- Lets a rain flap turn freely on a bolt that is fully tightened.
- Datum: the face of the hinge plate, which has a 6.2 mm hole for the M6 bolt.
- The flap's lug is 2.5 mm thick with a 9.5 mm hole. It should run from 2.25 to 4.75 mm above the plate.
- Over the lug comes a washer, 18 mm outside and 6.4 mm inside, and a waxed lock nut tightened to 5 Nm.
- Wanted play: 0.2 to 0.5 mm, both across and along the pivot.
- The flap weighs 73 g and may swing several times a second. Outdoors, next to hot exhaust gas.
- 3,000 a year.

The nut must clamp something other than the lug. A flanged bush takes that force, turned from 14 mm stainless 303 bar, which machines easily and resists rust.

The 2 mm flange keeps the lug off the plate. The journal above it is 3 mm long for a 2.5 mm lug, which leaves 0.25 mm on each side, 0.5 mm in all. At 9.2 mm across in a 9.5 mm hole it has 0.3 mm of play. The length is at the top of the allowed range, so scatter can take some pairs past it; a loose flap is safer than a jammed one.

With a nut factor of 0.15, 5 Nm gives at most 5,000 / (0.15 × 6) ≈ 5.6 kN. Over the 31 mm² under the washer that is about 180 MPa, just below the steel's cold yield, so the clamp's hold when hot needs a test. The bore is 6.2 mm, and a 0.1 mm chamfer breaks the journal's edge.

The part in CadQuery (millimetres):

```python
"""Pivot bush. Takes the nut's clamping force, and leaves the flap free on its journal."""

import cadquery as cq

PIVOT_HOLE = 6.2  # close on the bolt, since the pivot's place sets how far the flap can open
BUSH_D, BUSH_FLANGE, JOURNAL_D, JOURNAL_L, BUSH_CHAMFER = 14, 2, 9.2, 3, 0.1

bush = (
    cq.Workplane("XY")
    .circle(BUSH_D / 2)
    .extrude(BUSH_FLANGE)
    .faces(">Z")
    .workplane()
    .circle(JOURNAL_D / 2)
    .extrude(JOURNAL_L)
    .faces(">Z")
    .edges()
    .chamfer(BUSH_CHAMFER)
    .faces(">Z")
    .workplane()
    .hole(PIVOT_HOLE)
)

result = bush
```
